A lifting carriage in a mine robot slides on two parallel upright rods, 120 of which are needed a year. Each stands between a base plate and a top plate, both 12 mm thick with their inner faces 372 mm apart; either plate can be given a round seat 3 mm deep and is reachable from outside, but nothing may stand proud there. The carriage's greased bronze bush is 65 mm long, will be bored for 0.09 mm of play, and travels with its middle from 40 to 340 mm above the base plate; if the lift jams, its offset screw puts a couple of 54 N m on each rod, and the bush must not bind.

Slope inside the bush sets the diameter. The play of 0.09 mm over 65 mm allows 1.4 mrad. With the couple at the highest position, which is the worst, and the ends free to turn, a 25 mm rod slopes 1.3 mrad. A 20 mm rod would slope 3.1 and bind. Stress is low: 49 N m on 1,534 mm³ is 32 MPa.

I take ground, hardened shaft as stock, because it already has the surface and roundness that a bronze bush needs. It is sawn, then faced to 378 mm: the 372 mm between the plates and 3 mm in each seat. The two rods of a lift are faced as a pair, so the plates stay parallel.

Each end has an M8 thread 16 mm deep on the axis, for a countersunk screw that lies flush in the plate. The edges have 0.5 mm chamfers to enter seats and bushes.

The model, in CadQuery:

```python
"""Guide rod. It stands on z = 0, the floor of its seat, 3 mm below the base plate's inner face.

BOSS_Z and HOOD_TOP are the heights of the two plates' outer faces in the robot, and serve only to give the rod's length.
"""

import cadquery as cq

BOSS_Z = 320
HOOD_TOP = 716
LIFT_T = 12
ROD_D = 25
POCKET = 3
BASE_TOP, LIFT_TOP_Z = BOSS_Z + LIFT_T, HOOD_TOP - LIFT_T
PITCH = {2: 0.4, 3: 0.5, 4: 0.7, 5: 0.8, 6: 1, 8: 1.25, 10: 1.5}  # ISO metric coarse


def tapped(size, depth):
    """A blind metric thread to that depth, with its drilled hole, going up from the origin."""
    lead = PITCH[size]
    d = round(size - lead + 0.001, 1)
    drill_depth = depth + 3 * lead
    return (
        cq.Workplane("XZ")
        .polyline([
            (0, 0),
            (size / 2, 0),
            (size / 2, depth),
            (d / 2, depth),
            (d / 2, drill_depth),
            (0, drill_depth + 0.3 * d),
        ])
        .close()
        .revolve(360, (0, 0), (0, 1))
    )


ROD_L = LIFT_TOP_Z - BASE_TOP + 2 * POCKET
ROD_HOLE = tapped(8, 16)

guide = (
    cq.Workplane("XY")
    .circle(ROD_D / 2)
    .extrude(ROD_L)
    .faces("<Z or >Z")
    .edges()
    .chamfer(0.5)
    .cut(ROD_HOLE)
    .cut(ROD_HOLE.mirror("XY", (0, 0, ROD_L / 2)))
)

result = guide
```
